- Wipes a lamp column where it rises through a robot's roof.
- The column is 184 across and moves 470 up and down at 30 mm/s. Three open bays interrupt its surface, so only three lands of about 100 each can be touched.
- The head sinks by its own weight of 75 N; all guides and seals together may take 40 N of that.
- The part lies on a deck with a 192 mm opening. Rings on top clamp it from 188 to 244 across.
- Four M4 screws pass on a radius of 115.5, at 45, 135, 225 and 315 degrees.
- A cable bush, 10 across, stands 1 above the deck at 200 degrees, radius 106.
- UV-C light and peroxide mist reach it.
- 200 a year.

Low drag matters more than a tight seal, because the head has only its weight to close with. And with three open bays in the column, no flat ring could seal it anyway. So I aim for a light touch on the lands and accept the gaps in the bays.

A 1 mm silicone sheet does that. The hole is 183.4 mm, which is 0.3 mm of overlap a side, just enough to bend the lip. The free lip is 2.3 mm wide above and 4.3 below, so it can fold either way as the column changes direction. The drag still has to be measured.

Silicone is chosen because it stays soft under UV-C and peroxide. The ring is cut flat, with no mould. It runs out to 244 mm, so the rings above clamp it all round, and four 4.5 mm holes keep it centred. An 11 mm hole clears the cable bush, which would otherwise lift the sheet.

The part in FreeCAD (millimetres):

```python
"""Neck wiper."""

import FreeCAD as App
import Part
from FreeCAD import Vector

COLLAR_R = 122
WIPER_T = 1
EDGE_R, EDGE_FOOT_R, EDGE_LEAD = 106, 109, 11  # a switching ring forms the lip of the neck; its leads pass the wiper and a bush in the top deck
COLUMN_R = 92
CLEAR = {3: 3.4, 4: 4.5, 5: 5.5, 6: 6.6, 8: 9}


def polar(bearing, r=0, z=0):
    """The place at that bearing, radius and height."""
    return App.Rotation(Vector(0, 0, 1), bearing).multVec(Vector(0, -r, z))


COLLAR_SCREWS, EDGE_WAY = [polar(b, (EDGE_FOOT_R + COLLAR_R) / 2) for b in (45, 135, 225, 315)], polar(200, EDGE_R)

holes = [(2 * COLUMN_R - 0.6, [Vector()]), (CLEAR[4], COLLAR_SCREWS), (EDGE_LEAD, [EDGE_WAY])]

part = Part.makeCylinder(COLLAR_R, WIPER_T)
for d, places in holes:
    for place in places:
        part = part.cut(Part.makeCylinder(d / 2, WIPER_T + 2, place - Vector(0, 0, 1)))

result = part
Part.show(result)
```
